The vehicle's rear bumper is a steel band, 3 mm thick and standing on edge, that slides 20 mm along the vehicle when it is hit. Near the end of each side leg it needs something to hang from. Please design that piece; it will become one with the band.

Datum: the axis of a plastic roller fixed to the vehicle, at mid-stroke, level with the band's top edge. The roller is 16 mm thick. Its flanges, 25.4 mm across, leave 5.3 mm between them, upward from the datum. The band's outer face is 40 mm to the side, and a rubber edge lies flat against it.

Two other rollers guide the bumper, with 0.3 mm of play to each side, and stop it at both ends, so this one must only carry, even if the band is a millimetre out after joining. A foot on the bumper's tail lifts this point with 100 N. Dry floors; 60 a year.

A flat plate with a slot is all that this asks. In 4.76 mm S235 it runs between the roller's flanges with half a millimetre to spare. It lies on the band's top edge, reaches its outer face and is welded from below, along the band's inner face, so that no bead stands under the rubber.

The slot must not compete with the rollers that guide and stop. A band a millimetre out sideways, with the other rollers' 0.3 mm of play, needs 1.3 mm to each side; a slot 18 mm wide for the 16 mm roller leaves only 1 mm, and would guide the bumper. A slot 37.4 mm long lets the roller move 21.4 mm, which is 0.7 mm more than the 20 mm stroke needs at each end; with the band a millimetre out along the vehicle, the roller would meet an end 0.3 mm before the stops do. So the slot is 20 mm wide and 40 mm long, which gives 2 mm at each side and each end. The flanges overlap each side of the slot by 2.7 mm, and by 1.4 mm with the band 1.3 mm to one side.

The plate is 58 x 56 mm, which leaves 8 mm round the slot. At the weld, 100 N on a 37 mm arm gives 3.7 N·m. Over the plate's 211 mm³ that is 18 MPa; over the 42 mm³ of a 3 mm fillet along all 56 mm it is 88 MPa, which S235 bears.

It is cut by laser, tumbled to take the edges off and painted with the band after welding.

CAD program (FreeCAD, mm):

```python
"""Rear tab."""

import FreeCAD as App
import Part
from FreeCAD import Vector

BRIDGE_T = 4.76
WIDTH = 560
OUT_X = WIDTH / 2
BUMPER_TRAVEL = 20
CARRIER_T = BRIDGE_T
SIDE_BUSH_X = 240
TAB_PLAY = 4  # 2 mm at each side and each end of the slot
PAD_D = 16


def pad(w, h, r, z0, z1, at=(0, 0)):
    box = Part.makeBox(w, h, z1 - z0, Vector(at[0] - w / 2, at[1] - h / 2, z0))
    corners = [e for e in box.Edges if abs(e.CenterOfMass.z - (z0 + z1) / 2) < 1e-6]
    return box.makeFillet(r, corners)


TAB_SIZE = (OUT_X - SIDE_BUSH_X + 18, BUMPER_TRAVEL + 36)


def slide_slots(shape, points, play):
    """Cuts the slot by which the roller carries the bumper; its play leaves room for a band pulled by welding."""
    r = (PAD_D + play) / 2
    half = BUMPER_TRAVEL / 2
    for x, y in points:
        a = Vector(x + r, y - half, 0)
        b = Vector(x + r, y + half, 0)
        c = Vector(x - r, y + half, 0)
        d = Vector(x - r, y - half, 0)
        outline = Part.Wire([
            Part.LineSegment(a, b).toShape(),
            Part.Arc(b, Vector(x, y + half + r, 0), c).toShape(),
            Part.LineSegment(c, d).toShape(),
            Part.Arc(d, Vector(x, y - half - r, 0), a).toShape(),
        ])
        shape = shape.cut(Part.Face(outline).extrude(Vector(0, 0, CARRIER_T)))
    return shape


part = pad(*TAB_SIZE, 3, 0, CARRIER_T, (OUT_X - SIDE_BUSH_X - TAB_SIZE[0] / 2, 0))
part = slide_slots(part, [(0, 0)], TAB_PLAY)

result = part
Part.show(result)
```
